The first bone of a robot thumb holds its own gearmotor unit and the hinge of the thumb's tip. Datum: the bend axis is X, Y points to the thumb's back, and the tip lies toward −Z; in mm.

- Drive bracket: 12.8 wide, its foot on the plane Y 1 from Z −8.3 to −24. It has M2 threads at X ±3.8, Z −12.5 and −20.5, and 2 mm dowel holes at X 0, Z −11.5 and −20.5.
- Motor: 12 across, centred on Y 10.8, from Z −16 to −52.
- Tip hinge: a pin 3 across and 16 long at Y −2, Z −58; the tip's root is 12.8 wide.
- A linkage bar, 1.5 thick, passes the bracket at X −7.35.
- A cover closes the back from Y 13, held by two M2 screws from the +X side.
- A rubber grip pad, 13.6 wide and 23 long, is glued to the front at Y −7, centred on Z −41.
- Load: 78 N on the tip's pad, 25 beyond the hinge.
- 2,000 a year.

The motor has to go in from the back, so the link is a trough, open toward the cover. That shape suits die casting: A380 with 1.3 mm walls, all drawn one way. It is 20.4 mm wide at the bracket and tapers to 16.6 at the hinge, where the sides become ears that just take the 16 mm pin.

The gear mesh is set inside the bracket, which also carries the bend axis. Its seat sets where the tip's hinge lies from that axis, and the linkage bar needs that distance true, so the seat cannot stay as cast. Two ribs stand 0.4 mm proud and are milled to Y 1, and two reamed holes take the dowels. The ribs stop at X −6.15 and leave a lane for the linkage bar.

Four M2 screws come from the pad side, with heads sunk 3 mm. That leaves 5 mm of metal under them, so 8 mm screws reach 3 mm into the bracket. The cover's two screws are countersunk in the side wall. The hinge bore is made in a jig and the outside painted.

The part in CadQuery (millimetres):

```python
"""Thumb link."""

import math
import cadquery as cq

DRAFT = 1.2  # degrees, on the cast walls and ribs
STOCK = 0.4  # left on cast faces that are milled
CLEAR = {1.6: 1.8, 2: 2.4, 2.5: 2.9}  # clearance holes
HEAD = {1.6: 3, 2: 3.8}  # cap screw heads
SUNK = 2.24  # countersunk head, in diameters
THUMB_PIVOT = (-2, -58)  # tip joint from bend axis
SMALL_PIN_D = 2
PIN_PLAY = 0.03
PIN_SEAT = 3.02
CHEEK_OUT = 6.4
FOOT_Y = 1
FOOT_SCREWS = [(-3.8, -12.5), (3.8, -12.5)]
HEEL_SCREWS = [(x, -20.5) for x, _ in FOOT_SCREWS]  # a second pair, nearer the tip
FOOT_DOWELS, DOWEL_DEPTH = [(0, -20.5), (0, -11.5)], 3.2  # the two clock it within 0.3 degrees
THUMB_WALL, THUMB_TOP, THUMB_RIM, THUMB_CORNER, THUMB_EAR, THUMB_WELL = 1.3, -7, 13, 2.6, 4.8, 3
THUMB_ROWS = [(2, 10.2), (-27, 10.2), (-54, 8.3), (-66, 8.3)]  # z, half width
THUMB_NEAR = [(-7, -6.5), (5, -6), (13, -1)]
THUMB_FAR = (13, -55.6)
THUMB_WEB, THUMB_NOTCH = (-9.2, -52.8), (-8.4, -6.35, -14, 0.9)  # ends of the wall under the pad, and its notch over the coupler
THUMB_RIBS = ((-15.4, -9.4), (-23.4, -17.6))  # seats of the bracket
THUMB_SCREWS = [(3.9, -25.2), (7.9, -22.8)]
SEAT_HALF = 6.6
LEAN = math.tan(math.radians(DRAFT))


def polar(radius, degrees, about=(0, 0)):
    return about[0] + radius * math.cos(math.radians(degrees)), about[1] + radius * math.sin(math.radians(degrees))


def outline(plane, corners):
    """A closed wire through corners (u, v) or (u, v, radius); the radii of one outline are equal."""
    wire = cq.Wire.makePolygon([cq.Vector(c[0], c[1], 0) for c in corners], close=True)
    rounded = [c for c in corners if len(c) > 2]
    if rounded:
        spots = [cq.Vector(c[0], c[1], 0) for c in rounded]
        vertices = [min(wire.Vertices(), key=lambda v: (v.Center() - spot).Length) for spot in spots]
        wire = wire.fillet2D(rounded[0][2], vertices)
    return wire.moved(plane.location)


def box(u0, u1, v0, v1):
    return [(u0, v0), (u1, v0), (u1, v1), (u0, v1)]


def grown(corners, by):
    """An anticlockwise outline, moved outward."""
    out = []
    for before, corner, after in zip(corners[-1:] + corners[:-1], corners, corners[1:] + corners[:1]):
        a, b = (cq.Vector(q[1] - p[1], p[0] - q[0], 0).normalized() for p, q in ((before, corner), (corner, after)))
        point = cq.Vector(corner[0], corner[1], 0) + (a + b) * (by / (1 + a.dot(b)))
        out.append((point.x, point.y, *(radius + by for radius in corner[2:])))
    return out


def drawn(corners, y0, y1):
    """An outline in x and z drawn from y0 to y1, widening with the draft."""
    start = outline(cq.Plane.named("XZ", (0, y0, 0)), corners)
    end = outline(cq.Plane.named("XZ", (0, y1, 0)), grown(corners, LEAN * abs(y1 - y0)))
    return cq.Workplane(obj=cq.Solid.makeLoft([start, end], True))


def dowel_hole(at, depth):
    """A blind reamed hole, with its drilled pilot below."""
    seat, pilot = (SMALL_PIN_D + PIN_PLAY) / 2, SMALL_PIN_D / 2 - 0.1
    return (
        cq.Workplane("XY", origin=at)
        .polyline([(0, 0), (seat, 0), (seat, -depth), (pilot, -depth), (pilot, -depth - 0.57), (0, -depth - 0.9)])
        .close()
        .revolve(360, (0, 0, 0), (0, 1, 0))
    )


def countersunk(at, d, depth):
    mouth, hole = SUNK * d / 2, CLEAR[d] / 2
    return (
        cq.Workplane("XY", origin=at)
        .polyline([(0.5, 0), (0.5, mouth + 0.5), (hole - mouth, hole), (-depth, hole), (-depth, 0)])
        .close()
        .revolve(360, (0, 0, 0), (1, 0, 0))
    )


def trough(wall=0):
    """The thumb's body above its rim, or the room inside a wall."""
    floor, rim, radius = THUMB_TOP + wall, THUMB_RIM + wall, THUMB_CORNER - wall
    sections = []
    for z, half in THUMB_ROWS:
        low, high = half - wall - (THUMB_RIM - floor) * LEAN, half - wall + wall * LEAN
        corners = [(-high, rim), (-low, floor, radius), (low, floor, radius), (high, rim)]
        sections.append(outline(cq.Plane.named("XY", (0, 0, z)), corners))
    return cq.Workplane(obj=cq.Solid.makeLoft(sections, True))


def thumb_wall_x(y):
    return THUMB_ROWS[0][1] - (THUMB_RIM - y) * LEAN


def thumb_end():
    """Where the slanted end of the link leaves its ear."""
    y, z = THUMB_FAR[0] - THUMB_PIVOT[0], THUMB_FAR[1] - THUMB_PIVOT[1]
    return polar(THUMB_EAR, math.degrees(math.atan2(z, y) - math.acos(THUMB_EAR / math.hypot(y, z))), THUMB_PIVOT)


def thumb_room():
    gap, (wall, rib, *notch) = CHEEK_OUT + 0.2, THUMB_NOTCH
    over_coupler = [(wall, *notch), (rib, *notch), (rib, THUMB_WEB[0]), (-wall, THUMB_WEB[0]), (-wall, 1), (wall, 1)]
    return (
        trough(THUMB_WALL)
        .union(drawn(box(-gap, gap, -65, THUMB_WEB[1]), THUMB_TOP - 1, THUMB_RIM))
        .union(drawn(over_coupler, THUMB_TOP - 1, THUMB_RIM))
    )


hollow = thumb_room()
for z0, z1 in THUMB_RIBS:  # they leave a lane for the coupler
    hollow = hollow.cut(drawn(box(-6.15, 10, z0, z1), FOOT_Y + STOCK, FOOT_Y + STOCK - 8))

# side view, with the ear around the tip joint
ear_y = THUMB_TOP + 1.9
ear_end = polar(THUMB_EAR, -math.degrees(math.acos((ear_y - THUMB_PIVOT[0]) / THUMB_EAR)), THUMB_PIVOT)
side = (
    cq.Workplane("YZ", origin=(-12, 0, 0))
    .polyline([(-8, THUMB_NEAR[0][1] - 0.05), *THUMB_NEAR[1:], THUMB_FAR, thumb_end()])
    .threePointArc(polar(THUMB_EAR, -90, THUMB_PIVOT), ear_end)
    .lineTo(ear_y, -54.2)
    .lineTo(-8, -51.6)
    .close()
    .extrude(24)
)
link = trough().intersect(side).cut(hollow)

# milled seat of the bracket
link = link.cut(cq.Workplane("XY", origin=(-7.5, FOOT_Y, -25)).box(SEAT_HALF + 7.5, 1, 17, centered=False))
link = (
    link.copyWorkplane(cq.Workplane("XZ", origin=(0, THUMB_TOP, 0)))
    .pushPoints(FOOT_SCREWS + HEEL_SCREWS)
    .cboreHole(CLEAR[2], HEAD[2] + 0.3, THUMB_WELL, 9)
)
for x, z in FOOT_DOWELS:
    link = link.cut(dowel_hole((x, FOOT_Y, z), DOWEL_DEPTH))
link = link.cut(cq.Workplane("YZ", origin=(-12, *THUMB_PIVOT)).circle(PIN_SEAT / 2).extrude(24))
for y, z in THUMB_SCREWS:
    link = link.cut(countersunk((thumb_wall_x(y), y, z), 2, 1.8))

result = link
```
